- A rover's emergency stop button stands on a tube behind the body. This part ties the tube to the rear bulkhead.
- Bulkhead: 6 mm plate; its rear face is the datum. Four 4.5 mm holes, 24 mm apart across and 20 mm in height, centred on the stalk.
- Tube: carbon fibre, 22 mm outside and 20 inside, starting 20 mm from the datum.
- The button's 3 mm lead comes down the tube and must leave sideways inside the body, about 13 mm from the bulkhead.
- The body's rear skin has a 22.4 mm hole and slides on from behind, over the mounted stalk, before the button is fitted.
- Load: a 50 N knock at the button, 494 mm out.
- Quantity: one a year.

The knock makes 50 N x 494 mm = 25 N m at the bulkhead, so the foot needs a broad flange and a stout root. I turn it from 6061 bar, since all but the holes is round.

The flange is 39 mm across and 6 mm thick, with four M4 threads through it; screws come from the bulkhead's front, where heads have room. The barrel is 22 mm, flush with the tube, with a 16 mm bore for the lead. A 19.9 mm spigot reaches 14 mm into the tube for bonding.

The lead leaves through an 8 mm hole in one wall, 13 mm up. The knock gives about 48 MPa there and 53 MPa at the spigot's root, which 6061-T6 carries well. Putting the hole in metal keeps the carbon tube uncut.

The model, in CadQuery:

```python
"""Stalk foot."""

import cadquery as cq

LEAD_IN = 0.4
STOP_Z = 622
STALK_D = 22
STALK_FOOT_L = 20
STALK_LAP = 14
STALK_LEAD_Z = 13
PAN_SCREWS = [(x, z) for x in (-12, 12) for z in (612, 632)]

STALK_SCREWS = [(x, z - STOP_Z) for x, z in PAN_SCREWS]

end = STALK_FOOT_L + STALK_LAP
flange_r, flange_t = 39 / 2, 6
stalk_r = STALK_D / 2
lap_r = (STALK_D - 2.1) / 2
bore_r = 16 / 2

# The turned profile; each outside corner that has room is broken.
section = [
    (bore_r + LEAD_IN, 0),
    (flange_r - LEAD_IN, 0),
    (flange_r, LEAD_IN),
    (flange_r, flange_t - LEAD_IN),
    (flange_r - LEAD_IN, flange_t),
    (stalk_r, flange_t),
    (stalk_r, STALK_FOOT_L - LEAD_IN),
    (stalk_r - LEAD_IN, STALK_FOOT_L),
    (lap_r, STALK_FOOT_L),
    (lap_r, end - LEAD_IN),
    (lap_r - LEAD_IN, end),
    (bore_r + LEAD_IN, end),
    (bore_r, end - LEAD_IN),
    (bore_r, LEAD_IN),
]
foot = cq.Workplane("XZ").polyline(section).close().revolve(360, (0, 0, 0), (0, 1, 0))

screw_holes = cq.Workplane("XY").pushPoints(STALK_SCREWS).circle(4 / 2).extrude(flange_t)

# The lead comes out through one wall only.
lead_hole = cq.Workplane("YZ", origin=(0, 0, STALK_LEAD_Z)).circle(8 / 2).extrude(STALK_D)

result = foot.cut(screw_holes).cut(lead_hole)
```
